Design the piece that holds a fuse cutout's insulator on a crossarm bracket. The bracket's face is level and has two M12 bolts, 28 ± 3 mm apart in line with the insulator. The insulator's axis must lean 23° from upright, its top away from the pole. At mid-height the insulator has a steel sleeve 26.9 mm in diameter, inside a rubber boss 37 mm wide that reaches 32 mm from the axis and needs 3 mm of cover. Rubber sheds 80 mm across stand above and below, so the first bolt should be at least 70 mm behind the axis to leave room for a spanner. A hook stick may pull down with 150 N, 217 mm in front of the axis at mid-height, and the cutout's own 30 N act about 60 mm in front. It stands outdoors, earthed, and 20,000 are made a year.

A single bent bar does the job: 35 × 6 mm S355, pierced, notched and bent in a progressive die, welded to the sleeve, then galvanised. The 23° bend sits 44 mm from the axis, just outside the sheds, with an inside radius of 11 mm. Inside the rubber the bar narrows to 30 mm for cover, and its end is notched round the sleeve.

A 13 mm hole lies 42 mm beyond the bend, and a slot of 14 × 20 mm at 70 mm takes up the bracket's tolerance. The webs of 10 mm or more exceed the thickness, so they pierce cleanly.

Pull and weight give 40 N m where the narrow part ends, or 220 MPa, too near the yield of ordinary mild steel. If the bracket supported the bar only from the first hole, 49 N m would meet a section of 22 × 6 mm there: 370 MPa, above this steel's 355. So the bracket's face must reach past that hole.

The part in OpenSCAD (millimetres):

```openscad
// Mounting strap, drawn with the insulator's axis upright along z and its mid-height at the origin.
// On the bracket it is tilted by STRAP_BEND, so that the part behind the knee lies level.

$fn = 96;

SLEEVE_D = 26.9;
BAR_T = 6;
LUG_W = 30;
CORNER_R = 3;
SADDLE_X = 8;  // where the strap ends beside the sleeve
STRAP_W = 35;
STRAP_KNEE = 44;
STRAP_L = 90;
STRAP_BEND = 23;
STRAP_R = 11;
STRAP_NECK = [33, 38];
MOUNT_D = 13;  // for the crossarm bracket's M12 bolts; MOUNT_AT and SLOT_AT are measured from the knee
MOUNT_AT = 42;
SLOT_W = 14;
SLOT_L = 20;
SLOT_AT = 70;
eps = 0.01;

// The point that lies a length from start, at an angle above +x.
function go(start, length, angle) = start + length * [cos(angle), sin(angle)];

// A strip that runs level to the knee and bends down behind it.
module bent(thickness, radius, width) {
    middle_r = radius + thickness / 2;
    centre = [STRAP_KNEE - middle_r * tan(STRAP_BEND / 2), -middle_r];
    end = go([STRAP_KNEE, 0], STRAP_L, -STRAP_BEND);
    normal = 90 - STRAP_BEND;
    steps = 16;

    rotate([90, 0, 0])
        linear_extrude(width, center = true)
            polygon(concat(
                [[SADDLE_X, thickness / 2]],
                [for (i = [0:steps]) go(centre, radius + thickness, 90 - STRAP_BEND * i / steps)],
                [go(end, thickness / 2, normal), go(end, -thickness / 2, normal)],
                [for (i = [steps:-1:0]) go(centre, radius, 90 - STRAP_BEND * i / steps)],
                [[SADDLE_X, -thickness / 2]]
            ));
}

// Cuts a plan through the bar.
module cut() {
    linear_extrude(2 * BAR_T, center = true)
        children();
}

module strap() {
    difference() {
        bent(BAR_T, STRAP_R, STRAP_W);

        // inside the rubber it is narrower, to leave cover at its sides
        cut() {
            for (side = [0, 1])
                mirror([0, side])
                    polygon([
                        [0, LUG_W / 2],
                        [STRAP_NECK[0], LUG_W / 2],
                        [STRAP_NECK[1], STRAP_W / 2],
                        [0, STRAP_W]
                    ]);
            circle(d = SLEEVE_D);
        }

        translate([STRAP_KNEE, 0, 0])
            rotate([0, STRAP_BEND, 0])
                cut() {
                    // rounded corners of the end
                    for (side = [0, 1])
                        mirror([0, side])
                            translate([STRAP_L - CORNER_R, STRAP_W / 2 - CORNER_R])
                                difference() {
                                    square(CORNER_R + eps);
                                    circle(CORNER_R);
                                }

                    translate([MOUNT_AT, 0])
                        circle(d = MOUNT_D);

                    hull()
                        for (side = [-1, 1])
                            translate([SLOT_AT + side * (SLOT_L - SLOT_W) / 2, 0])
                                circle(d = SLOT_W);
                }
    }
}

strap();
```
